This plate carries the terminals in a motor's cable box and keeps mains and signal wires apart.

Datum: the top of a round metal rim, 60 mm inside, on which the plate lies. x runs forward and y across from its centre, in mm.

- Fixing: two M3 screws at (20.5, -16.5) and (-20.5, 16.5), into metal bosses 8 wide that stand inward from the rim, level with its top.
- Mains strip on top, 19 along x, 29 across and 18 high, centred at x 8, held by two 2.9 mm tapping screws at (8, ±5) that reach 6 mm into the plate.
- Three mains leads, 2.2 mm thick, rise at x 25, y -10, 0 and 10.
- Signal socket, 19 x 8, at (0, -21.5), reaching 7 below the plate's top. It comes ready wired from below on a short loop. Tapping screws 2.9 x 9.5 at (±14, -21.5), through 2 mm ears.
- An earth clamp, 11 square, at (10, 21.5) must stand on the bare metal of a third such boss, 11 wide.
- The cover leaves a 67 circle.
- The cables enter through the cover from behind, 18 above the rim: mains at y 16, signal at y -16. Their glands, 20 across, reach in to x -29.7.
- 530 V, flame-retardant, 1,500 a year.

Mains terminals need an insulating, flame-retardant base with bosses and a wall, so it is moulded in PBT-GF30 V0. The plate is 65 mm across and 2.5 mm thick, inside the cover's circle and resting on the rim.

The socket already has its wires when it is fitted, so its window is open to the plate's edge and the wires slip in from the side. The earth clamp has a cut-out as well, 0.7 mm clear all round, and stands on metal. A slot 25 mm long and 5 mm wide lets the three mains leads rise in front of the strip.

A partition 12 mm high and 1.8 mm thick runs rearward between strip and socket, then turns toward the middle, so mains and signal wires stay apart on their way to the cables.

Four bosses, 6.2 mm across, reach 7.5 mm below the plate and give the tapping screws depth in 2.45 mm holes. Walls and bosses lean 1° for the tool.

CAD program (build123d, mm):

```python
"""Terminal carrier. Lies on the well's rim, z = 0."""

from build123d import *

EARTH_W = 11
DRAFT = 1
LONG_DRAFT = 0.7
CLEAR = {3: 3.4, 4: 4.5, 5: 5.5}
CARRIER_D, CARRIER_T, CARRIER_SCREWS = 65, 2.5, [(20.5, -16.5), (-20.5, 16.5)]
PARTITION, PARTITION_T, PARTITION_H = [(15, -16), (-17, -16), (-27, -7)], 1.8, 12  # between the mains and the feedback
BOSS_D, BOSS_H, PILOT_HOLE = 6.2, 7.5, 2.45
INNER_EARTH = (10, 21.5)
STRIP_X = 8
STRIP_PITCH = 10
LEAD_SLOT = (25, 5, 25)  # x, width, length
SOCKET_Y = -21.5
SOCKET = (19, 8)
SOCKET_SCREW_X = 14
STRIP_SCREWS = [(STRIP_X, side * STRIP_PITCH / 2) for side in (-1, 1)]
SOCKET_SCREWS = [(side * SOCKET_SCREW_X, SOCKET_Y) for side in (-1, 1)]

with BuildPart() as carrier:
    with BuildSketch():
        Circle(CARRIER_D / 2)
        with Locations((INNER_EARTH[0], INNER_EARTH[1] + CARRIER_D / 4)):  # the earth clamp stands on bare metal
            RectangleRounded(EARTH_W + 1.4, EARTH_W + 1.4 + CARRIER_D / 2, 1, mode=Mode.SUBTRACT)
        with Locations((LEAD_SLOT[0], 0)):
            SlotOverall(LEAD_SLOT[2], LEAD_SLOT[1], rotation=90, mode=Mode.SUBTRACT)
        with Locations((0, SOCKET_Y - CARRIER_D / 4)):  # open to the rim: the socket comes in ready wired
            RectangleRounded(SOCKET[0] + 0.6, SOCKET[1] + 0.6 + CARRIER_D / 2, 0.6, mode=Mode.SUBTRACT)
        with Locations(*CARRIER_SCREWS):
            Circle(CLEAR[3] / 2, mode=Mode.SUBTRACT)
    extrude(amount=CARRIER_T)
    for start, end in zip(PARTITION, PARTITION[1:]):
        with BuildSketch(Plane.XY.offset(CARRIER_T)):
            SlotArc(Edge.make_line(start, end), PARTITION_T)
        extrude(amount=PARTITION_H, taper=DRAFT)
    with BuildSketch():
        with Locations(*STRIP_SCREWS, *SOCKET_SCREWS):
            Circle(BOSS_D / 2)
    extrude(amount=-BOSS_H, taper=DRAFT)
    with BuildSketch(Plane.XY.offset(CARRIER_T)):
        with Locations(*STRIP_SCREWS, *SOCKET_SCREWS):
            Circle(PILOT_HOLE / 2)
    extrude(amount=-CARRIER_T - BOSS_H, taper=LONG_DRAFT, mode=Mode.SUBTRACT)

result = carrier.part
```
